This shaft raises a trailer jack's leg. Distances are from the lower face of its thrust bearing; "up" is toward the hand drive.

- Load: 4,450 N pushing up. It must not run back when greased (friction 0.1 or more).
- Travel 254 mm in at most 100 turns, with at most 10 Nm; the nut must stop at both ends.
- The nut is 30 mm high and will be tapped to suit. Its first 5 mm is a clear 18 mm bore.
- Above: thrust bearing 51101 (12 mm bore, 26 mm outside, 9 mm high), then a plate with a 12.1 mm hole.
- A gear with a 12.2 mm bore is held by a 4 mm cross pin at 21 mm up. A 12 mm rod crosses the axis at 43 mm up.
- The leg around it has a 42 mm bore, with a rib along it that comes to 15.4 mm from the axis.
- Greased, some damp. 100,000 a year.

Self-holding sets the thread. A 5/8-8 Acme has a lead angle of 4.05 degrees, against a friction angle of about 5.9 degrees at 0.1. It gives 254 / 3.175 = 80 turns and needs about 7.3 Nm at a friction of 0.15. On the 12.2 mm root the load is 38 MPa, and buckling over 254 mm would take about 35 kN.

A 24 x 5 mm collar bears on the thrust bearing, and its lower face stops the nut. The thread starts 3.2 mm below it, inside the nut's clear bore. At the far end a 5 mm hole at 291.5 mm takes a stop pin: collar 5, travel 254, nut 30 and half the pin.

The stem is 11.9 mm in diameter and 33 mm long, ending 4 mm short of the crossing rod, with a 4 mm hole for the gear's pin.

At this volume it is headed from C45 wire and thread-rolled, which wastes little steel; the two holes are drilled afterwards.

The part in CadQuery (millimetres):

```python
"""Lead screw. The origin is at the thrust bearing's lower face; z points down, away from the hand drive."""

import cadquery as cq

IN = 25.4
STROKE = 254
LEAD_IN = 1
THRUST_X = -238
OIL_X = -244
THRUST_T = 6
SHAFT_D = 12
PIN_D = 4
STOP_PIN_D = 5
SCREW_D, LEAD, STEM_D, STEM_L, COLLAR_D, COLLAR_T = 5 / 8 * IN, IN / 8, SHAFT_D - 0.1, 33, 24, 5
SCREW_BLANK, THREAD_AT = SCREW_D - 0.65 * LEAD, COLLAR_T + LEAD  # the blank is 0.5 under the pitch diameter
BEARING_H = 9
NUT_H = 30
COLLAR_X = THRUST_X + THRUST_T + BEARING_H
STOP_AT = COLLAR_T + STROKE + NUT_H + STOP_PIN_D / 2
SCREW_L = STOP_AT + 2 * STOP_PIN_D

screw = (
    cq.Workplane("XY")
    .circle(STEM_D / 2)
    .extrude(-STEM_L)
    .faces("<Z")
    .edges()
    .chamfer(LEAD_IN)
    .union(cq.Workplane("XY").circle(COLLAR_D / 2).extrude(COLLAR_T))
    .union(cq.Workplane("XY").circle(SCREW_BLANK / 2).extrude(SCREW_L))
    .union(cq.Workplane("XY", origin=(0, 0, THREAD_AT)).circle(SCREW_D / 2).extrude(SCREW_L - THREAD_AT))
)
for z, d in ((OIL_X - COLLAR_X, PIN_D), (STOP_AT, STOP_PIN_D)):
    screw = screw.cut(cq.Workplane("XZ", origin=(0, 0, z)).circle(d / 2).extrude(COLLAR_D, both=True))

result = screw
```
